This is the turning top of a blank store, 100 a year. Measure from its axis, with 0° at a ring screw. It sits on a slewing ring 382 across, with twelve M10 screws on a 356 circle and two 8 mm dowels at 15° and 195° on that circle, whose distance scatters by 0.41. Twelve stations stand at radius 430, at 15°, 45° and so on. Each weighs up to 110 kg loaded and has three M10 pivot screws 72 from its centre, at 34.4°, 154.4° and 274.4° anticlockwise from its outward line as seen from above, a hub whose 28 mm bush reaches down into the top, and a clamp block on two M5 screws at radius 531, 20 apart across that line, its screw head reaching radius 548. A 16 mm pin locks each station at radius 285, at 0°, 30° and so on. Coolant drips on it. Our mills can't take a plate a metre across.

Everything on this part is a flat outline and holes, so it is laser-cut from 12 mm mild steel, then drilled, tapped and reamed in a jig. At 1,110 across it covers the clamp screws' heads by 7.

The worst strip is one station's 30°, about 100 wide at the ring's edge and 239 from the load: 1,080 N × 239 × 6/(100 × 12²) = 108 MPa, under the steel's 235.

Two round dowel holes would not accept a scatter of 0.41. One hole is reamed to 8.02; the other is a slot 8.02 by 10 that points at it, with 1 of room each way. The slot is cut on the router, since the plate is too wide for the mill. Lock holes are reamed to 16.1, and the hubs' bushes hang in 40 mm holes with 6 to spare all round.

The model, in FreeCAD:

```python
"""Table."""

import math
import FreeCAD as App
import Part
from FreeCAD import Vector

TABLE_D = 1110
TABLE_T = 12
STATION_R, STATION_COUNT, FIRST_STATION = 430, 12, -135
PIVOT_R = 72
SWING_ARM = 75
BLANK_D = 172
ROD_D = 16
ROD_ANGLE = -17
ROD_PLAY = 0.5
ROD_R = (BLANK_D + ROD_D) / 2 + ROD_PLAY
PIVOT_ANGLE = ROD_ANGLE + math.degrees(math.acos((PIVOT_R**2 + ROD_R**2 - SWING_ARM**2) / (2 * PIVOT_R * ROD_R)))
HUB_D = 36
STOP_BLOCK_R = 101
STOP_BLOCK_PITCH = 20
SLEW_OUTER_PCD = 356
SLEW_SCREWS = 12
SLEW_DOWEL_ANGLE = 15
SLEW_SLOT_L = 10  # a ring's second dowel has 1 of room each way along it
LOCK_R = 285
LOCK_HOLE_D = 16.1
CLEARANCE = {3: 3.4, 4: 4.5, 5: 5.5, 6: 6.6, 8: 9, 10: 11, 12: 13.5, 16: 18}
Z = Vector(0, 0, 1)


def slip(d):
    """The reamed hole that slides over a dowel."""
    return d + 0.02


def polar(radius, angle):
    return Vector(radius * math.cos(math.radians(angle)), radius * math.sin(math.radians(angle)), 0)


def circle(pcd, count, start=0):
    return [polar(pcd / 2, start + k * 360 / count) for k in range(count)]


def unit_screws(centre, pitch):
    return [centre + Vector(0, side * pitch / 2, 0) for side in (1, -1)]


STATION_ANGLES = [FIRST_STATION + k * 360 / STATION_COUNT for k in range(STATION_COUNT)]
SLEW_OUTER_DOWELS = circle(SLEW_OUTER_PCD, 2, SLEW_DOWEL_ANGLE)


def disc(d, z0, z1, centre=Vector(0, 0, 0)):
    return Part.makeCylinder(d / 2, z1 - z0, centre + Vector(0, 0, z0))


def dowel_slot(dowels):
    """A slewing ring's first dowel stands in a reamed hole, and its second in this slot, which points at the first."""
    r = slip(8) / 2
    end = SLEW_SLOT_L / 2
    x = end - r
    slot = Part.Wire([
        Part.LineSegment(Vector(-x, -r, 0), Vector(x, -r, 0)).toShape(),
        Part.Arc(Vector(x, -r, 0), Vector(end, 0, 0), Vector(x, r, 0)).toShape(),
        Part.LineSegment(Vector(x, r, 0), Vector(-x, r, 0)).toShape(),
        Part.Arc(Vector(-x, r, 0), Vector(-end, 0, 0), Vector(-x, -r, 0)).toShape(),
    ])
    slot.Placement = App.Placement(dowels[1], App.Rotation(Z, SLEW_DOWEL_ANGLE))
    return Part.Face(slot)


PIVOTS = circle(2 * PIVOT_R, 3, PIVOT_ANGLE)
STOP_BLOCK_SCREWS = unit_screws(Vector(STOP_BLOCK_R, 0, 0), STOP_BLOCK_PITCH)


def table_blank():
    holes = [
        (circle(SLEW_OUTER_PCD, SLEW_SCREWS), CLEARANCE[10]),
        (circle(2 * LOCK_R, STATION_COUNT), LOCK_HOLE_D),
        (circle(2 * STATION_R, STATION_COUNT, FIRST_STATION), HUB_D + 4),
        (SLEW_OUTER_DOWELS[:1], slip(8)),
    ]
    for points, d in ((PIVOTS, 10), (STOP_BLOCK_SCREWS, 5)):
        spots = [App.Rotation(Z, angle).multVec(Vector(STATION_R, 0, 0) + p) for angle in STATION_ANGLES for p in points]
        holes.append((spots, d))
    drilled = [disc(d, -TABLE_T, 0, p) for points, d in holes for p in points]
    return disc(TABLE_D, -TABLE_T, 0).cut(drilled)


def make_table():
    return table_blank().cut(dowel_slot(SLEW_OUTER_DOWELS).extrude(Vector(0, 0, -TABLE_T)))


result = make_table()
Part.show(result)
```
